- Sounding top of an acoustic mandolin; 3,000 a year.
- Datum: below the bridge, on the rim's gluing plane; x to the neck, y sideways.
- Half outline of the sides from (−139.5, 0): 16.3 mm straight outward, R50 for 12°, R128.6 for 78°, R121 for 47°, 72.5 straight, R50 for 47° the other way, to the nose at (161.9, 21.2).
- An edge strip 1.5 mm thick and 3.8 high goes round it, with a decorative strip 1.2 wide and 1.5 deep inside that.
- The bridge presses with up to 300 N through feet 13 to 58 mm either side of centre. It is 19 mm high; the strings pass 35 mm above the datum.
- Two spruce tone bars, 170 mm long, 5 wide and 12 high in the middle, are glued lengthwise under the top; below the bridge they lie 29 mm either side of centre.
- A neck tenon drops in at the nose: 20.1 mm wide there, 27.1 wide 14 mm further in.
- Locating pins, 3 mm, stand 1.8 mm proud at x = −129.5 and 131.
- Humidity 35 to 65 %.

The top must carry 300 N and still move easily, so I use spruce, in two book-matched halves, and arch it. Strings at 35 mm less a 19 mm bridge put the crown at about 16 mm, which is a 12 mm arch on a 3.8 mm rim.

It is 4.8 mm thick at the crown, where the bridge stands, and thins to about 2.9 mm in the hollow near the rim, so that the middle can move. The tone bars pass under the bridge's feet and share its load; the plate isn't meant to carry it without them. The rim itself stays flat for gluing. A router carves both faces.

Two f-holes, about 110 mm long, lie outside the bridge feet, with over 14 mm of wood between. Their ends are round, for the cutter and against splitting.

The neck opening has 0.3 mm of play a side. It is 20 mm long, so that its 3.5 mm corner radii lie behind the tenon's corners. The pin holes are 2 mm deep and don't show outside. A ledge round the edge takes the decorative strip.

CAD program (CadQuery, mm):

```python
"""Top."""

from math import asin, cos, radians, sin, tan
import cadquery as cq

BOUT, DEPTH, TAIL_X = 128.6, 47.6, -139.5  # half the width, depth at the rim, bridge to tail
PLATE_T = 3.8  # the plates at the rim
TOP_CROWN_T = 4.8
INNER_RECURVE_R = 20
ARCH, ARCH_REACH, RECURVE_R = 12, 112, 70  # rise, radius at which it runs out, hollow near the rim
TAIL_RUN = [(16.3, 0), (50, 12)]  # flat under the tailpiece
BOUT_RUN = [(BOUT, 78), (121, 47), (60.5, 0)]
NECK_RUN = [(12, 0), (50, -47)]
RIM = TAIL_RUN + BOUT_RUN + NECK_RUN
BINDING_T, PURFLING_T, PURFLING_H = 1.5, 1.2, 1.5
F_HOLE = [(-42, 95), (-39.5, 101), (-34, 103), (-27, 100.5), (-23.5, 95), (-24.5, 89.5), (-21.5, 85.5), (-14, 85),
          (0, 86), (16, 87), (34, 85.5), (50, 82), (62.5, 76.5), (69, 68), (67.5, 62.5), (62.5, 60), (57.5, 62),
          (56, 66), (56.5, 71), (52, 74.5), (43, 76), (25, 74.5), (6, 73), (-11, 74.5), (-26, 78.5), (-37, 84.5)]
DOVETAIL_W = 14
DOVETAIL_ANGLE = 14
DOVETAIL_TAPER = 4
OPENING_L = 20
OPENING_PLAY = 0.3
OPENING_R = 3.5
DOWEL_HOLE = 3.1
DOWEL_IN = 2
TAIL_DOWEL = (-129.5, 0)
NECK_DOWEL = (131, 0)


def rim(inset):
    """Lines (end) and bends (middle, end) from tail to neck, moved to their right by inset."""
    x, y, heading = TAIL_X + inset, 0, radians(90)
    runs = []
    for size, turn in RIM:
        if turn:
            r = (size if turn > 0 else -size) - inset  # negative when it bends to the left
            cx, cy = x + r * sin(heading), y - r * cos(heading)
            middle, heading = heading - radians(turn) / 2, heading - radians(turn)
            run = [(cx - r * sin(a), cy + r * cos(a)) for a in (middle, heading)]
        else:
            run = [(x + size * cos(heading), y + size * sin(heading))]
        runs.append(run)
        x, y = run[-1]
    return runs


def arch(base, rise, recurve_r):
    """The points of two arcs from a plate's crown down to its flat rim."""
    crown_r = (ARCH_REACH**2 + rise**2) / (2 * rise) - recurve_r
    turn = asin(ARCH_REACH / (crown_r + recurve_r))
    crown = [(crown_r * sin(a), base + rise - crown_r * (1 - cos(a))) for a in (0, turn / 2, turn)]
    recurve = [(ARCH_REACH - recurve_r * sin(a), base + recurve_r * (1 - cos(a))) for a in (turn / 2, 0)]
    return crown + recurve


NOSE_X = rim(0)[-1][-1][0]


def body(inset, bottom, top):
    """What the rim encloses, from one height to another."""
    half = cq.Workplane("XY", origin=(0, 0, bottom)).moveTo(TAIL_X + inset, 0)
    for *middle, end in rim(inset):
        half = half.threePointArc(middle[0], end) if middle else half.lineTo(*end)
    return half.lineTo(NOSE_X, 0).close().extrude(top - bottom).mirror("XZ", union=True)


def rim_strip(thickness, bottom, top):
    return body(0, bottom, top).cut(body(thickness, bottom, top))


def dovetail_half(z, deep=0):
    return DOVETAIL_W / 2 + (z - PLATE_T) * tan(radians(DOVETAIL_TAPER)) + deep * tan(radians(DOVETAIL_ANGLE))


def neck_opening():
    half = dovetail_half(DEPTH) + OPENING_PLAY
    end = dovetail_half(DEPTH, OPENING_L) + OPENING_PLAY
    return (
        cq.Workplane("XY")
        .polyline([(NOSE_X, -half), (NOSE_X, half), (NOSE_X - OPENING_L, end), (NOSE_X - OPENING_L, -end)])
        .close()
        .extrude(ARCH + 2 * PLATE_T, both=True)
        .edges("|Z and <X")
        .fillet(OPENING_R)
    )


def arched_plate(crown_t):
    outer = arch(PLATE_T, ARCH, RECURVE_R)
    inner = arch(0, ARCH + PLATE_T - crown_t, INNER_RECURVE_R)
    return (
        cq.Workplane("XZ")
        .moveTo(*outer[0])
        .threePointArc(outer[1], outer[2])
        .threePointArc(outer[3], outer[4])
        .lineTo(ARCH_REACH + BOUT, PLATE_T)
        .lineTo(ARCH_REACH + BOUT, 0)
        .lineTo(*inner[4])
        .threePointArc(inner[3], inner[2])
        .threePointArc(inner[1], inner[0])
        .close()
        .revolve(360, (0, 0, 0), (0, 1, 0))
    )


dowel_holes = cq.Workplane("XY").pushPoints([TAIL_DOWEL, NECK_DOWEL]).circle(DOWEL_HOLE / 2).extrude(DOWEL_IN)
f_hole = cq.Workplane("XY").spline(F_HOLE, periodic=True, makeWire=True).extrude(ARCH + PLATE_T, both=True)

top = (
    arched_plate(TOP_CROWN_T)
    .intersect(body(BINDING_T, -PLATE_T, ARCH + 2 * PLATE_T))
    .cut(neck_opening())
    .cut(dowel_holes)
    .cut(f_hole)
    .cut(f_hole.mirror("XZ"))
    .cut(rim_strip(BINDING_T + PURFLING_T, PLATE_T - PURFLING_H, 2 * PLATE_T - PURFLING_H))
)

result = top
```
